- A step-down gear used in seven places in a battery toy, each time on a fixed 2 mm steel pin. 700,000 a year.
- Input: an 8-tooth nylon pinion, module 0.5, 20 degrees, shifted out by 0.25 module, 10.0 mm away; 4:1 wanted. In one place a one-start worm drives it instead, in another a copy of this gear.
- Output: a 32-tooth wheel of the same module, shifted in by 0.25, 10.5 mm away, mostly nylon; 3.2:1 wanted.
- Along the pin, from the gear's input end: the output wheel lies at 3.3 to 5.8 mm, and the walls leave 9.9 mm in all.
- The next pin carries a 3.9 mm hub, which this gear's large wheel must pass.
- Up to 3,250 rpm. Worst load: 13 N on the output teeth, when a mechanism jams.
- Greased once, and it should run quietly.

The ratios and distances fix 32 teeth on the input side and 10 on the output side. I mould both as one piece in acetal, which runs well on a steel pin and against nylon. Only where two copies mesh does it run on itself, and there the grease has to do the work.

The large wheel is 2.5 mm wide. With standard teeth it would be 17 mm across and pass the next hub by 0.05 mm. Shifted in by 0.25 module it is 16.75 mm and passes by 0.175 mm. The pinion is shifted out by the same amount, which thickens the roots of its ten teeth. At 13 N over 2.5 mm of face they see about 35 MPa.

The pinion runs on 0.2 mm past the output wheel. A 3.9 mm hub, 9.6 mm long, keeps the gear square on its pin and leaves 0.3 mm of end play. The bore is 2.2 mm, and 0.9 mm of wall remains under the pinion's teeth.

CAD program (build123d, mm):

```python
"""First gear."""

import math
from functools import cache
from build123d import *

CORE_DRAFT = 0.6  # ribs, bosses and bores
MODULE, SHIFT, BACKLASH = 0.5, 0.25, 0.14  # pinions are shifted out and wheels in; each tooth is thinned by the backlash; all in modules
PRESSURE_ANGLE, PINION_ADDENDUM = 20, 0.85
WHEEL_TEETH = 32
PINION_TEETH = 10
PLANES, STACK = [(0.4, 2.9), (3.3, 5.8), (6.2, 9.2)], 9.6  # the three meshes along a pin
GEAR_BORE = 2.2
GEAR_HUB_D = 3.9


def tan(degrees):
    return math.tan(math.radians(degrees))


def polar(radius, degrees):
    return radius * math.cos(math.radians(degrees)), radius * math.sin(math.radians(degrees))


def peg(d, root, tip, draft=CORE_DRAFT, at=(0, 0)):
    """A boss or core pin along Z, d across at its tip."""
    with BuildPart() as part:
        with BuildSketch(Plane((*at, 0), x_dir=(1, 0, 0), z_dir=(0, -1, 0))):
            Polygon((0, root), (d / 2 + abs(tip - root) * tan(draft), root), (d / 2, tip), (0, tip), align=None)
        revolve(axis=Axis((*at, 0), (0, 0, 1)))
    return part.part


def rod(d, start, end, at=(0, 0)):
    return peg(d, start, end, 0, at)


def gear_face(teeth, module, shift=0, phase=0, addendum=1, cut=None):
    """An involute outline with a tooth at the angle phase; with cut, only that many teeth, anticlockwise from there."""
    angle = math.radians(PRESSURE_ANGLE)
    pitch = module * teeth / 2
    base, root, tip = pitch * math.cos(angle), pitch + module * (shift - 1.25), pitch + module * (shift + addendum)
    involute = lambda a: math.tan(a) - a
    half = module * (math.pi / 2 + 2 * shift * math.tan(angle) - BACKLASH) / (2 * pitch) + involute(angle)
    start = max(base, root)
    flank = [(r, math.degrees(half - involute(math.acos(base / r)))) for r in (start, (start + tip) / 2, tip)]
    places, heel = [phase + k * 360 / teeth for k in range(cut or teeth)], flank[0][1]
    with BuildSketch() as face:
        with BuildLine():
            for at, after in zip(places, places[1:] + [phase + 360]):
                for side in (-1, 1):
                    ThreePointArc(*(polar(r, at + side * a) for r, a in flank))
                    if root < base:
                        Line(polar(root, at + side * heel), polar(base, at + side * heel))
                Line(polar(tip, at - flank[2][1]), polar(tip, at + flank[2][1]))
                ThreePointArc(polar(root, at + heel), polar(root, (at + after) / 2), polar(root, after - heel))
        make_face()
    return face.sketch


def toothed(face, start, end):
    with BuildPart() as part:
        extrude(Pos(0, 0, start) * face, amount=end - start, dir=(0, 0, 1))
    return part.part


def wheel_teeth(teeth, start, end):
    """A wheel has a gap on the line of its train, and a pinion a tooth."""
    return toothed(gear_face(teeth, MODULE, -SHIFT, 180 / teeth), start, end)


def pinion_teeth(teeth, start, end):
    return toothed(gear_face(teeth, MODULE, SHIFT, 0, PINION_ADDENDUM), start, end)


def compound_gear(plane):
    """A wheel in one plane of the stack and a pinion in the next."""
    with BuildPart() as gear:
        add(rod(GEAR_HUB_D, 0, STACK))
        add(wheel_teeth(WHEEL_TEETH, *PLANES[plane]))
        add(pinion_teeth(PINION_TEETH, PLANES[plane][1], PLANES[plane + 1][1] + 0.2))
        add(rod(GEAR_BORE, 0, STACK), mode=Mode.SUBTRACT)
    return gear.part


@cache
def make_first_gear():
    return compound_gear(0)


result = make_first_gear()
```
